In a small walking toy the motor drives a crown wheel at right angles, and this pinion is the first gear of the train, with a ratio of 2.6:1. Measured from the wheel's axis, the motor's knurled 2 mm shaft ends at 4 mm, its boss ends at 14.2 mm, a housing boss fills the first 2.3 mm, and the wheel's 26 teeth, module 0.5 and 20°, lie between 6.3 and 7.3 mm; their tips stand 2.1 mm and their roots 3.2 mm from the motor's axis. It runs greased at 2,900 rpm with 0.59 mN m, sees 3.5 mN m at stall, and 200,000 a year are needed.

A ratio of 2.6:1 on 26 teeth leaves ten for the pinion. That few would be undercut, so the profile is shifted by 0.3, over the practical minimum of (14 − 10)/17 = 0.24.

The crown wheel sets the height of the teeth. The addendum is trimmed to 0.92 of the module, so the tips lie at 3.11 mm and clear the wheel's disc by 0.09 mm. The roots lie at 2.03 mm and clear its tips by 0.07 mm. A length of 5 mm covers the 1 mm wide ring with room for error on both sides.

At stall a tooth takes 3.5 / 2.5 = 1.4 N, about 10 MPa at its root, so acetal will do. It is injection moulded and gated on an end face, off the teeth. The 1.94 mm bore is pressed on the knurl, with just over 1 mm of wall under the roots.

CAD program (FreeCAD, mm):

```python
"""Motor pinion. z is the motor's axis; z = 0 is the end toward the motor, 9.2 mm from the wheel's axis, and z = 5 lies 4.2 mm from it."""

import math
import FreeCAD as App
import Part
from FreeCAD import Vector

MODULE, PRESSURE, PROFILE_SHIFT, BACKLASH = 0.5, 20, 0.3, 0.07
PINION_TEETH = 10
PINION_ADDENDUM = 0.92
MOTOR_PINION_L = 5
MOTOR_PINION_BORE = 1.94


def gear_face(teeth, shift, z):
    """An involute wheel with a tooth on +x."""
    pitch, angle = MODULE * teeth / 2, math.radians(PRESSURE)
    base = pitch * math.cos(angle)
    root, tip = (pitch + MODULE * (shift + rise) for rise in (-1.25, PINION_ADDENDUM))
    thick = MODULE * (math.pi / 2 + 2 * shift * math.tan(angle)) - BACKLASH

    def half(r):
        roll = math.acos(min(base / r, 1))
        return math.degrees(thick / (2 * pitch) + math.tan(angle) - angle - math.tan(roll) + roll)

    def at(r, a):
        return Vector(r * math.cos(math.radians(a)), r * math.sin(math.radians(a)), z)

    middle = (base + tip) / 2
    edges = []
    for k in range(teeth):
        a = 360 * k / teeth
        start, end = a - half(base), a + half(base)
        edges += [
            Part.LineSegment(at(root, start), at(base, start)).toShape(),
            Part.Arc(at(base, start), at(middle, a - half(middle)), at(tip, a - half(tip))).toShape(),
            Part.LineSegment(at(tip, a - half(tip)), at(tip, a + half(tip))).toShape(),
            Part.Arc(at(tip, a + half(tip)), at(middle, a + half(middle)), at(base, end)).toShape(),
            Part.LineSegment(at(base, end), at(root, end)).toShape(),
            Part.LineSegment(at(root, end), at(root, start + 360 / teeth)).toShape(),
        ]
    return Part.Face(Part.Wire(edges))


def wheel(teeth, shift, z, width):
    return gear_face(teeth, shift, z).extrude(Vector(0, 0, width))


def bore(d, z0, z1, lead_in=0.3):
    """A through hole about z with a lead-in at each end."""
    r = d / 2
    middle = Part.makeCylinder(r, z1 - z0 - 2 * lead_in, Vector(0, 0, z0 + lead_in))
    bottom = Part.makeCone(r + lead_in, r, lead_in, Vector(0, 0, z0))
    top = Part.makeCone(r, r + lead_in, lead_in, Vector(0, 0, z1 - lead_in))
    return middle.multiFuse([bottom, top])


pinion = wheel(PINION_TEETH, PROFILE_SHIFT, 0, MOTOR_PINION_L)
pinion = pinion.cut(bore(MOTOR_PINION_BORE, 0, MOTOR_PINION_L, 0.2))  # pressed on the knurl of the motor's shaft

result = pinion
Part.show(result)
```
